Hatch hinges on our survey boat are screwed to plastic shells only 2.2 mm thick, which can't hold a thread. Each hinge leaf needs a part behind the shell to take its two M4 screws. There are eight leaves a boat, so 2,400 a year, all to one design.

The screws are 26 mm apart and come through leaf and shell, with about 6.8 mm left beyond the shell. At the tightest place there is 8 mm of flat shell on each side of the screw line.

The hinges have friction of up to 2 N m. As a hatch shuts, that tips each leaf about its pin end, 19 mm from the screws, and pulls on a pair with about 105 N. As it opens, the leaf tips about its far end, only 9 mm from the screws, and the pull is about 220 N. Nobody can reach behind with a spanner once the boat is closed. Expect damp.

With no spanner access, the thread has to be in the part itself, and the part has to stay put. So this is a tapped plate, bonded to the inside of the shell.

It is cut by laser from 6 mm aluminium 5052, which stands the damp, then drilled and tapped M4 at 26 mm. Six millimetres gives about eight turns of thread at 0.7 mm pitch, and the screw's 6.8 mm fills them all. Each screw carries only about 110 N, even as a hatch opens.

The plate is 12 mm wide, 6 mm each side of the screw line, so it fits the tightest place with 2 mm to spare. It is 50 mm long and runs 12 mm past each screw, which spreads the pull over more of the thin shell. It is the same either way round, so it can't be fitted wrongly.

CAD program (build123d, mm):

```python
"""Hinge backing."""

from build123d import *

SIDES = (1, -1)
LEAF_PITCH = 26
BACKING_T = 6


def pair(seats, pitch):
    return [seat * Pos(side * pitch / 2, 0, 0) for seat in seats for side in SIDES]


length = LEAF_PITCH + 24
width = 12
holes = pair([Pos()], LEAF_PITCH)
d = 4
window = None

with BuildPart() as plate:
    with BuildSketch():
        RectangleRounded(length, width, width / 4)
        with Locations(holes):
            Circle(d / 2, mode=Mode.SUBTRACT)
        if window:
            RectangleRounded(*window, 6, mode=Mode.SUBTRACT)
    extrude(amount=-BACKING_T)

result = plate.part
```
